Locates one end of a shaft in every direction and centres its angle encoder. U is measured outward from the drum's inner face.

- Aluminium drum: 33 mm H7 hole through a 4 mm floor, then 42 mm; four M2.5 threads at radius 18.6, at 45°; a 3 mm dowel at radius 19.4, 0°, which also sets the encoder's angle.
- Bearings: matched angular contact pair, 12 × 24 mm, 12.2 mm wide with shim, from U −3.5 outward. A separate ring holds them from the inner end with four M2 screws at radius 14.1, at 45°.
- Encoder: seat at U 10, 21 mm h6 spigot 1 mm long, three M2 at radius 18.3, the first at 90°.
- Lead way at the bottom, 10 × 6 mm, centred at radius 20.8.
- Load: 100 N along the shaft, about 300 N across it.
- Encoder centring within 5 µm; the drum may warm by 20 K.
- 200 a year.

Encoder and bearings must share one centre, so their seats are in the same piece and are finished together. It is turned from 303 stainless, milled and ground. Warmed by 20 K, a 24 mm seat in 303 opens about 2.5 µm against the bearings; in aluminium it would be 5.5 µm.

One straight 24 mm bore takes both bearings from the inner end, up to a lip at U 8.7. The lip is 1.3 mm thick, and its 21 mm hole is also the encoder's pilot. H6 on h6 could leave it 13 µm off centre, so each hole is ground to its own encoder, and each seat to its own bearings, with at most 3 µm of play. That is 1.5 µm off at each, and the warmed seat adds 1.3 µm: 4.3 µm in all. The 0.7 µm left is for the offset between the two bores, which are ground in one clamping. This holds only if the encoder's spigot grows with its hole, so it must be ordered in 303 too: one of plain steel would add 1.1 µm when warm, 5.4 µm in all, which is too much.

The inner face stops at U −3.4, so the pair stands out 0.1 mm and the holding ring presses on the bearings, not on the housing.

A 32.98 mm pilot centres it in the drum. The M2.5 heads are sunk in pockets, below the encoder's seat, with 1.2 mm of steel under them. The dowel's slot is open outward.

A relief groove beside the lip, 1 mm wide and 0.2 mm deep, lets the grinding wheel run out of the 24 mm seat. Without it the wheel would leave a rounded corner, and any radius over 0.1 mm would lift the 23.8 mm shim that lies there, which has only 0.1 mm of room a side in a plain 24 mm bore. In the groove it has 0.3 mm. The lip's face is turned flat right out into the groove, and is not ground. The outer bearing keeps at least 5.2 of its 6 mm in the seat.

The part in CadQuery (millimetres):

```python
"""Fixed housing."""

from math import cos, radians, sin
import cadquery as cq

PITCH = {2: 0.4, 2.5: 0.45, 3: 0.5, 4: 0.7}
CLEAR = {2: 2.2, 2.5: 2.7, 3: 3.4, 4: 4.5}
LEAD_IN = 0.3
M2_DEEP = 5
SLIP = 0.02
DRUM_PILOT = 33
DRUM_FLOOR = 4
DUCT_W, DUCT_D, DUCT_R = 10, 6, 20.8  # lead way at the bottom of the drum
BEARING_D, BEARING_W, BEARING_U = 24, 6, -3.5  # 71901, each of the pair
SHIM_T = 0.2  # a matched pair is 11.5 to 12 wide: two like shims, 0.2 to 0.7, make both its rings up to 12.2
LIP_U = BEARING_U + 2 * BEARING_W + SHIM_T
LIP_D = 21
SEAT_RELIEF_W, SEAT_RELIEF_DEEP = 1, 0.2  # beside the lip, where the wheel that grinds the bearings' seat runs out
HOUSING_D = 41.6
HOUSING_SCREW_R, HOUSING_SEAT_U, HOUSING_SLOT_W = 18.6, 5.2, 5
PIN_D, PIN_R = 3, 19.4  # it clocks a housing, and the encoder on it
RETAINER_SCREW_R, NIP = 14.1, 0.1  # the shimmed pair stands out of its housing by the nip
ENCODER_U = 10
ENCODER_SCREW_R = 18.3


def polar(radius, count, start=45):
    """Points at even steps on a circle."""
    return [(radius * cos(radians(start + 360 * k / count)), radius * sin(radians(start + 360 * k / count))) for k in range(count)]


RETAINER_SCREWS = polar(RETAINER_SCREW_R, 4)
ENCODER_SCREWS = polar(ENCODER_SCREW_R, 3, 90)
HOUSING_SCREWS = polar(HOUSING_SCREW_R, 4)


def section(*corners):
    """Half the section of a round piece, from (diameter, z) corners."""
    return cq.Workplane("XZ").polyline([(d / 2, z) for d, z in corners]).close()


def holes(z, places, d, depth):
    """Cutters for holes that go up from a height."""
    return cq.Workplane("XY", origin=(0, 0, z)).pushPoints(places).circle(d / 2).extrude(depth)


def tapped(z, places, d, depth):
    """Threads that end in their core holes, which are three pitches deeper as a rule."""
    return holes(z, places, d, depth).union(holes(z, places, d - PITCH[d], depth + 3 * PITCH[d]))


def cut_housing_flange(body, top):
    """Pockets and holes for a bearing housing's screws, the slot for its dowel and the cable notch."""
    seat = cq.Workplane("XY", origin=(0, 0, HOUSING_SEAT_U))
    floor = cq.Workplane("XY", origin=(0, 0, DRUM_FLOOR))
    pockets = (
        seat.polarArray(HOUSING_SCREW_R + HOUSING_SLOT_W / 2, 45, 360, 4)
        .slot2D(2 * HOUSING_SLOT_W, HOUSING_SLOT_W)
        .extrude(top - HOUSING_SEAT_U)
    )
    slot = floor.center(PIN_R + PIN_D, 0).slot2D(2 * PIN_D + PIN_D + SLIP, PIN_D + SLIP).extrude(top - DRUM_FLOOR)
    duct = floor.center(0, -DUCT_R).slot2D(DUCT_W, DUCT_D).extrude(top - DRUM_FLOOR)
    screws = holes(DRUM_FLOOR, HOUSING_SCREWS, CLEAR[2.5], top - DRUM_FLOOR)
    return body.cut(pockets).cut(slot).cut(duct).cut(screws)


pilot, face, c = DRUM_PILOT - 0.02, BEARING_U + NIP, LEAD_IN
housing = section(
    (BEARING_D + 2 * c, face), (pilot - 2 * c, face), (pilot, face + c), (pilot, DRUM_FLOOR), (HOUSING_D, DRUM_FLOOR), (HOUSING_D, ENCODER_U),
    (LIP_D + 2 * c, ENCODER_U), (LIP_D, ENCODER_U - c), (LIP_D, LIP_U),
    (BEARING_D + 2 * SEAT_RELIEF_DEEP, LIP_U), (BEARING_D + 2 * SEAT_RELIEF_DEEP, LIP_U - SEAT_RELIEF_W), (BEARING_D, LIP_U - SEAT_RELIEF_W),
    (BEARING_D, face + c),
).revolve(360, (0, 0, 0), (0, 1, 0))
housing = cut_housing_flange(housing, ENCODER_U)
housing = housing.cut(holes(DRUM_FLOOR, ENCODER_SCREWS, 2, ENCODER_U - DRUM_FLOOR))
housing = housing.cut(tapped(face, RETAINER_SCREWS, 2, M2_DEEP))

result = housing
```
